- Links the suspension arms of a steered front wheel to its knuckle.
- Datum: x outward from the robot's middle, y from the axle, z from the ground. The axle is at z = 80.
- Lower arm: pivot of 6 mm at x = 146, z = 60, along y, between cheeks 53.4 mm apart.
- Upper link: 12 mm wide over its bush flanges, pivot at x = 159, z = 145. Its shoulder screw is 6 x 20 with an M5 end.
- Knuckle: 40 mm high, turns ±30° about a vertical axis at x = 164 on 6 mm pins from above and below, whose shoulders stand 10 mm out of it.
- Lower pivot and pins run in bushes 6 x 8 x 8, flange 12 x 1.
- A drive shaft, 16 mm across at its joint, passes along x at z = 80 and tilts 9° about x = 164.
- Kerb shock: 213 N upward at x = 202.
- Wet and gritty. 300 a year.

Three pivots and a shaft meet here, and the pin bores must line up. I mill it from 6061 bar, ream both pin seats in line and anodise it against the wet. It is symmetrical enough to serve left and right.

The body is 27.2 mm wide. At the foot it widens to a 13 mm barrel, 50.8 mm long; with two 1 mm flanges that leaves 0.6 mm between the arm's cheeks. The long barrel resists the twist of braking.

Two ears, 8.7 mm thick, hold the pins. They stand 42.3 mm apart: the knuckle, two flanges and 0.3 mm of play. The shock bends an ear over 11 mm: 213 x 11 / 343 = 7 MPa. So bush and pin lengths set its thickness, not strength.

A window 20 x 26 mm lets the shaft through, taller than wide because the shaft tilts up and down. The top is a fork with a 12.6 mm slot, one cheek bored 6 mm and the other tapped M5, so no nut is needed.

CAD program (FreeCAD, mm):

```python
"""Upright."""

import math
import FreeCAD as App
import Part
from FreeCAD import Vector

TYRE_D = 160
AXLE_Z = TYRE_D / 2
ARM, LOWER_X, LOWER_Z, UPPER_X, UPPER_Z = 106, 40, 60, 53, 145
CARRIER_W, CARRIER_FOOT, FORK, FORK_FLOOR = 27.2, 50.8, 12.6, 132
KINGPIN_X, KNUCKLE_H, EAR = 164, 40, 8.7
BUSH_FLANGE = 1
LEAD_IN = 0.3
END_PLAY = 0.3
KINGPIN_EAR = (KNUCKLE_H + END_PLAY) / 2 + BUSH_FLANGE
X, Y, Z = Vector(1, 0, 0), Vector(0, 1, 0), Vector(0, 0, 1)


def outline(corners):
    """A face through corners (point, radius), rounded where the radius is not 0."""
    edges, starts, ends = [], [], []
    arcs = []
    for i, (p, radius) in enumerate(corners):
        if not radius:
            starts.append(p)
            ends.append(p)
            arcs.append(None)
            continue
        u = (corners[i - 1][0] - p).normalize()
        v = (corners[(i + 1) % len(corners)][0] - p).normalize()
        half_angle = u.getAngle(v) / 2
        length = radius / math.tan(half_angle)
        middle = p + (u + v).normalize() * (radius / math.sin(half_angle) - radius)
        starts.append(p + u * length)
        ends.append(p + v * length)
        arcs.append(Part.Arc(starts[-1], middle, ends[-1]).toShape())
    for i, arc in enumerate(arcs):
        if arc:
            edges.append(arc)
        edges.append(Part.LineSegment(ends[i], starts[(i + 1) % len(corners)]).toShape())
    return Part.Face(Part.Wire(edges))


def rounded(a0, a1, b0, b1, radius):
    return [(a0, b0, radius), (a1, b0, radius), (a1, b1, radius), (a0, b1, radius)]


def prism(axis, points, start, end):
    """Extrudes an outline along "x" (corners y, z) or "y" (x, z)."""
    across, way = {"x": (Y, X), "y": (X, Y)}[axis]
    corners = [(way * start + across * p[0] + Z * p[1], p[2] if len(p) > 2 else 0) for p in points]
    return outline(corners).extrude(way * (end - start))


def block(x0, x1, y0, y1, z0, z1):
    return Part.makeBox(x1 - x0, y1 - y0, z1 - z0, Vector(x0, y0, z0))


def seat(body, point, way, d, depth):
    """An H7 bore for bearings or bushes, with a lead-in at each end."""
    r = d / 2
    body = body.cut(Part.makeCylinder(r, depth, point, way))
    body = body.cut(Part.makeCone(r + LEAD_IN, r, LEAD_IN, point, way))
    return body.cut(Part.makeCone(r, r + LEAD_IN, LEAD_IN, point + way * (depth - LEAD_IN), way))


def carrier_frame(outer_side):
    """The body with its foot, window for the drive shaft and fork; outer_side gives the corners of its outer edge, with the ears."""
    foot, top, half = LOWER_X + ARM, UPPER_X + ARM, CARRIER_W / 2
    low = AXLE_Z - KINGPIN_EAR - EAR
    body = prism("y", [(foot - 9, low, 8), *outer_side, (top - 3.5, 132, 6), (top + 7, 140, 6), (top + 7, UPPER_Z + 8, 7),
                       (top - 8, UPPER_Z + 8, 7), (foot - 9, 112, 20)], -half, half)
    foot_end = Vector(foot, -CARRIER_FOOT / 2, LOWER_Z)
    body = body.fuse(Part.makeCylinder(13 / 2, CARRIER_FOOT, foot_end, Y)).removeSplitter()
    body = seat(body, foot_end, Y, 8, CARRIER_FOOT)
    body = body.cut(prism("x", rounded(-10, 10, AXLE_Z - 13, AXLE_Z + 13, 4.5), foot - 10, foot + 12))
    body = body.cut(block(foot - 10, top + 10, -FORK / 2, FORK / 2, FORK_FLOOR, UPPER_Z + 10))
    body = body.cut(Part.makeCylinder(6 / 2, half, Vector(top, 0, UPPER_Z), -Y))
    return body.cut(Part.makeCylinder(5 / 2, half, Vector(top, 0, UPPER_Z), Y))  # M5


gap, tip, throat = KINGPIN_EAR, KINGPIN_X + 7, KINGPIN_X - 11
upright = carrier_frame([(tip, AXLE_Z - gap - EAR), (tip, AXLE_Z - gap), (throat, AXLE_Z - gap, 3.2), (throat, AXLE_Z + gap, 3.2), (tip, AXLE_Z + gap),
                         (tip, AXLE_Z + gap + EAR), (throat, AXLE_Z + gap + EAR, 3.2)])
upright = upright.cut(Part.makeCylinder(8 / 2, 2 * (gap + EAR), Vector(KINGPIN_X, 0, AXLE_Z - gap - EAR), Z))

result = upright.removeSplitter()
Part.show(result)
```
